Base of a car cassette deck; 200,000 a year; must stay stiff on rough roads. x/y in mm from midway between the reels; z up from the deck.

- 2 mm shafts: reels 0/±21.25; gears -49.24/11, -61.98/-4.74, -60.55/-21.17; idler 55/52; rocker -24/0.
- Capstan bearings, 5.54 across: 29.5/±24.
- Motors: 8/74, boss 6.9, M2 screws 17 apart; -69.15/-33.46, boss 4.4, M2 screws 10 apart at 325°.
- Guide posts, 3 mm tails: -30.6/-31.5, -30.6/46.
- Head carrier: slides 5.5 toward +x from play on rivets with 2 mm tails at 51/±34, with screw and post ends below it at 42/±8.5 and 40.3/±40; its spring (bore 6.4) bears at 62/0, z 5.2.
- Rocker spring (bore 3.4): bears at -18/22, z 3.4.
- Cassette's thin side: rests at z 7.2, near -17/±22.
- Cassette block: 2.2 mm screw 32.5/0, 1.6 mm peg 36.2/0.
- Operating plate: slot x -42.8 to -39.6, open in front, to y 74.
- Sensors look through at 0/±28.65.
- Circuit board below: M2, -12/-37, -12/44.
- Wires: 7 mm holes -12/73, -52/-43.5, -12/85.
- Frame: walls y -51.2 and 96.6; M3 screws z -5.5, x -56, -24, 52 and -21, 47.
- Beside the deck: heat sink up to x -79, but its bosses, amplifier and clip screws up to x -69.5 at y 15 to 53, and the deck is lowered in past them; tuner from x 65; power socket x -75 to -45, y from 82; aerial socket x 54.5 to 65.5, y from 78. The deck's plug, 4 x 17, goes in from above at -54.5/38.

Gears, capstans and reels must keep their distances, so all their seats belong in one sheet, punched by one progressive die. I use galvanised steel, 0.8 mm thick. It takes riveted posts and pressed bearings without creeping.

A flat sheet of this size would drum, and the long slot weakens it further. Four ribs, 2.2 mm deep, are pressed downward, and the right-hand edge is turned up over 122 mm. That flange also seats the carrier's spring on a drawn collar.

The capstan bearings sit in collars 1.4 mm high, which gives 2.2 mm of grip, and the seats are sized afterwards. Two tongues bent up to z 7.2 carry the cassette's thin side, and one also holds the rocker spring.

Five tabs are bent down to the frame's walls, three in front and two at the rear. Their drawn collars give each M3 screw 1.8 mm of thread. Slots under the carrier leave room for the screws and post ends that travel with it.

The model, in FreeCAD:

```python
"""Chassis."""

import FreeCAD as App
import Part
from FreeCAD import Vector
from math import cos, radians, sin

DEPTH = 150
T = 0.8
COVER_T = 0.6
REAR = DEPTH - COVER_T
COLLAR = {2: 0.7, 2.2: 0.7, 3: 1, 4.5: 1.2, 5.5: 1.4}  # height of a drawn collar, by its bore; tapped, it engages 3.6 pitches or more
TAB_W, TAB_L = 9, 10  # screw tabs
CASSETTE_STEP = 1.7
DECK_AT = (6, 52, -8)
DECK_FRONT, DECK_REAR = T - DECK_AT[1], REAR - T - DECK_AT[1]
DECK_TABS_FRONT, DECK_TABS_REAR, DECK_SCREW_Z = (-56, -24, 52), (-21, 47), -5.5
DECK_WALL, DECK_WALL_Y, PLATE_SLOT = 62, (-48, 74), (-42.8, -39.6)
RIBS, RIB_W, RIB_H = [(-23.75, (-46, -4)), (-23.75, (4, 91)), (-14, (-16, 16)), (46, (46, 91))], 2.5, 2.2
REELS = [(0, 21.25), (0, -21.25)]  # IEC 60094-7: hubs 42.5 apart
CAPSTANS = [(29.5, 24), (29.5, -24)]  # capstan holes 48 apart
REST_Z = 5.5
SHAFT = 2
GUIDE_POSTS = [(-30.6, -31.5), (-30.6, 46)]
GUIDE_TAIL = 3
MOTOR = (8, 74)
MOTOR_SCREWS = 17
IDLER = (55, 52)
BEARING_D = 5.5
MODULE = 0.5
RACK_MODULE = 0.8
SHIFT = 0.3
TABLE_WINDOWS = 7.4
PINION_TEETH = 12
WHEEL_TEETH = (69, 54, 48)
TRAIN_ANGLES = (231, 275, 235)
RACK_X = -44.2
RACK_Y = 11
SUB_SCREWS = 10
PLATE_WEB = 74
HEAD_STROKE = 5.5
CARRIER_SPRING_Z = 5.2
CARRIER_RIVETS = [(51, 34), (51, -34)]
HEAD_SCREWS = [(42, 8.5), (42, -8.5)]
ARM_PIVOT = (40.3, 40)
REST_SCREW = (32.5, 0)
REST_PEG = (36.2, 0)
ROCKER_PIVOT = (-24, 0)
ROCKER_Z = (2.7, 4.1)
ROCKER_SEAT = (-26, 22)
TAPE_BOARD_SCREWS = [(-12, -37), (-12, 44)]
REEL_SENSORS = [(0, side * (REELS[0][1] + TABLE_WINDOWS)) for side in (1, -1)]
WIRE_HOLES, WIRE_HOLE_D = [(-12, 73), (-52, -43.5), (-12, 85)], 7  # the head's lead has the last to itself
SPRINGS = {"Rocker spring": (0.4, 4.2, 8, 16, 8)}  # wire, outside, coils, free and fitted length
X, Y, Z = Vector(1, 0, 0), Vector(0, 1, 0), Vector(0, 0, 1)


def span(middle, size):
    return middle - size / 2, middle + size / 2


def polar(centre, radius, angle):
    return centre[0] + radius * cos(radians(angle)), centre[1] + radius * sin(radians(angle))


TRAIN = [(RACK_X - RACK_MODULE * (PINION_TEETH / 2 + SHIFT), RACK_Y)]
for count, angle in zip(WHEEL_TEETH, TRAIN_ANGLES):
    TRAIN.append(polar(TRAIN[-1], MODULE * (count + PINION_TEETH) / 2, angle))
SUB_MOTOR, SUB_TURN = TRAIN[-1], TRAIN_ANGLES[-1] + 90
MOTOR_HOLES = [(MOTOR[0] + dx, MOTOR[1]) for dx in span(0, MOTOR_SCREWS)] + [polar(SUB_MOTOR, r, SUB_TURN) for r in span(0, SUB_SCREWS)]


def round_corners(block, r):
    """Fillet the edges that run along z."""
    return block.makeFillet(r, [e for e in block.Edges if abs(e.tangentAt(e.FirstParameter).z) > 0.99])


def oblongs(spots, w, h, r=0.5):
    """Cutters for rounded windows in the sheet."""
    return [round_corners(Part.makeBox(w, h, T, Vector(x - w / 2, y - h / 2, -T)), r) for x, y in spots]


def collar(body, at, way, d):
    """A collar drawn from the sheet, for a thread, a bearing or a spring's seat. at lies on the flat side."""
    height = T + COLLAR[d]
    body = body.fuse(Part.makeCylinder((d + T) / 2, height, Vector(*at), way))
    return body.cut(Part.makeCylinder(d / 2, height, Vector(*at), way))


def emboss(body, at, d, height, length):
    """A rib along y pressed down from the sheet, with a flat top of d and walls at 45 degrees. at lies on the sunk side."""
    x, y, z = at
    width = d + 2 * height
    # the upright part, T high, stays within the sheet when the boss is lowered
    boss = Part.makeBox(width, length, height + T, Vector(x - width / 2, y - length / 2, z - height))
    boss = round_corners(boss, height + d / 4)
    boss = boss.makeChamfer(height, [e for e in boss.Edges if e.CenterOfMass.z < z - height + 0.01])
    return body.fuse(boss.translated(Vector(0, 0, -T))).cut(boss)


def flange(body, at, out, up, width, height, corner=1.5):
    """A leg bent up from the sheet with inside radius T, and its reliefs. at: the middle of the outside corner."""
    place = App.Placement(Vector(*at), App.Rotation(out, up, out.cross(up)))
    relief = Part.makeBox(height + 3 * T, T, width + 2.4, Vector(-3 * T, 0, -width / 2 - 1.2))
    relief.Placement = place

    def point(x, y):
        return Vector(x, y, -width / 2)

    def bend(r):
        return point(*polar((-2 * T, 2 * T), r, -45))

    profile = [
        Part.LineSegment(point(-3 * T, 0), point(-2 * T, 0)),
        Part.Arc(point(-2 * T, 0), bend(2 * T), point(0, 2 * T)),
        Part.LineSegment(point(0, 2 * T), point(0, height)),
        Part.LineSegment(point(0, height), point(-T, height)),
        Part.LineSegment(point(-T, height), point(-T, 2 * T)),
        Part.Arc(point(-T, 2 * T), bend(T), point(-2 * T, T)),
        Part.LineSegment(point(-2 * T, T), point(-3 * T, T)),
        Part.LineSegment(point(-3 * T, T), point(-3 * T, 0)),
    ]
    leg = Part.Face(Part.Wire([line.toShape() for line in profile])).extrude(Vector(0, 0, width))
    tips = [e for e in leg.Edges if e.CenterOfMass.y > height - 0.01 and abs(e.tangentAt(e.FirstParameter).x) > 0.99]
    leg = leg.makeFillet(corner, tips)
    leg.Placement = place
    return body.cut(relief).fuse(leg)


front, rear, right, ear = DECK_FRONT + T, DECK_REAR - T, DECK_WALL - 2 * T, DECK_TABS_REAR[1] + TAB_W / 2
outline = [(right, front), (right, 76), (ear, 76), (ear, rear), (-30, rear), (-30, 80), (-48, 80), (-48, 20), (-67, 20), (-67, -24),
           (-78, -24), (-78, front), (PLATE_SLOT[0], front), (PLATE_SLOT[0], PLATE_WEB), (PLATE_SLOT[1], PLATE_WEB), (PLATE_SLOT[1], front)]
sheet = Part.Face(Part.makePolygon([Vector(x, y, 0) for x, y in outline + outline[:1]]))
part = round_corners(sheet.extrude(Vector(0, 0, -T)), 0.4)
for spots, d in (([*REELS, *TRAIN[:-1], IDLER, ROCKER_PIVOT, *CARRIER_RIVETS], SHAFT), (MOTOR_HOLES, 2.2),
                 ([MOTOR], 7), (WIRE_HOLES, WIRE_HOLE_D), ([SUB_MOTOR], 4.5), ([REST_SCREW], 2.4), ([REST_PEG], 1.7), (GUIDE_POSTS, GUIDE_TAIL)):
    part = part.cut([Part.makeCylinder(d / 2, T, Vector(x, y, -T)) for x, y in spots])
part = part.cut(oblongs(REEL_SENSORS, 7.8, 7.8))
under_carrier = [*HEAD_SCREWS, ARM_PIVOT, (ARM_PIVOT[0], -ARM_PIVOT[1])]
part = part.cut(oblongs([(x + HEAD_STROKE / 2, y) for x, y in under_carrier], HEAD_STROKE + 4, 4, 1.5))

for tabs, y, out in ((DECK_TABS_FRONT, DECK_FRONT, -Y), (DECK_TABS_REAR, DECK_REAR, Y)):
    for x in tabs:
        part = flange(part, (x, y, 0), out, -Z, TAB_W, TAB_L)
        part = collar(part, (x, y, DECK_SCREW_Z), -out, 3)
for x, (start, end) in RIBS:
    part = emboss(part, (x, (start + end) / 2, 0), RIB_W, RIB_H, end - start)
part = flange(part, (DECK_WALL + T, sum(DECK_WALL_Y) / 2, -T), X, Z, DECK_WALL_Y[1] - DECK_WALL_Y[0], 11)
part = collar(part, (DECK_WALL + T, 0, CARRIER_SPRING_Z), -X, 4.5)
seat = ROCKER_SEAT[0] + SPRINGS["Rocker spring"][4] + T
for y in (ROCKER_SEAT[1], -ROCKER_SEAT[1]):  # rests for the cassette's thin side; one also seats the rocker spring
    part = flange(part, (seat, y, -T), X, Z, 6, T + REST_Z + CASSETTE_STEP)
part = collar(part, (seat, ROCKER_SEAT[1], sum(ROCKER_Z) / 2), -X, 2.2)
for capstan, screw in zip(CAPSTANS, TAPE_BOARD_SCREWS):
    part = collar(part, (*capstan, 0), -Z, BEARING_D)
    part = collar(part, (*screw, 0), -Z, 2)

result = part.removeSplitter()
Part.show(result)
```
